- Carries a fire hose under a drone, and drops with it when a gate below slides open.
- Datum: the hose's axis; +y is the way that the gate opens, by 8.
- Hose end: a 45 mm round body that turns in this part; its 52 mm flange and washer press from above.
- Gate, shut: it supports from below at two hooks, beyond x ±22 from y -31 to -25, and at a bar behind y 19. Open, all of these stand 8 further back, and the window reaches from y -32 to 27, 53 wide.
- A pocket above, from y -31.5 to 26.75, keeps this part from following the gate.
- Height available: 5.3.
- Load: 2,625 N, held while the gate slides. Wet and gritty.
- 100 a year.

The gate slides out under full load, so the shoe must be hard, and must lose its supports at the same moment or it would tip and jam. I cut it by laser from 5 mm stainless 420 and harden it to 48 HRC.

The plate is 52 wide and 57 long with a 45.4 bore. Its back edge stands on the gate's bar. In front, two ears stand on the hooks, so the load is held on both sides of the hose's axis. Taking the contacts 27.5 ahead and 22.5 behind, the ears carry 2,625 × 22.5 / 50 = 1,180 N and the back 1,445 N.

Behind each ear the side is cut in to x ±21.5. When the gate has moved by 8, its hooks stand in these notches with 0.5 mm to spare, the bar has cleared the back edge by 1 mm, and the shoe falls straight through. The notches run out in a slope, which keeps metal round the bore.

The part in build123d (millimetres):

```python
"""Hose shoe. Stays on the hose's tail, which turns on it. Its back and its two ears stand on the gate, on both sides of the hose's axis, and come free together"""

from build123d import *

TAIL_D = 45
TAIL_FLANGE_D = 52
HOOK_X = 22
HOOK_L = 7
SHOE_T = 5
SHOE_FRONT = 31
SHOE_EAR = 7
SHOE_PLAY = 0.5


def outline(points, plane=Plane.XY):
    """A sketch through corners (u, v) or (u, v, radius)."""
    with BuildSketch() as sketch:
        with BuildLine():
            Polyline(*[p[:2] for p in points], close=True)
        make_face()
        for u, v, radius in (p for p in points if len(p) == 3):
            fillet(sketch.vertices().sort_by_distance((u, v, 0))[0], radius)
    face = sketch.sketch.face()
    return plane * (face if face.normal_at().Z > 0 else -face)


def both_sides(points, axis=1):
    """Half an outline, and its mirror image; axis: the coordinate that changes sign."""
    return points + [tuple(-v if k == axis else v for k, v in enumerate(p)) for p in reversed(points) if p[axis]]


SHOE_HALF = TAIL_FLANGE_D / 2

neck, ear = HOOK_X - SHOE_PLAY, SHOE_EAR - SHOE_FRONT
side = [(SHOE_HALF, -SHOE_FRONT, 2), (SHOE_HALF, ear, 0.6), (neck, ear, 1), (neck, ear + HOOK_L + 2.5, 2), (SHOE_HALF, -4, 5), (SHOE_HALF, SHOE_HALF, 2)]
with BuildPart() as piece:
    extrude(outline(both_sides(side, 0)), SHOE_T)
    Hole(TAIL_D / 2 + 0.2)

result = piece.part
```
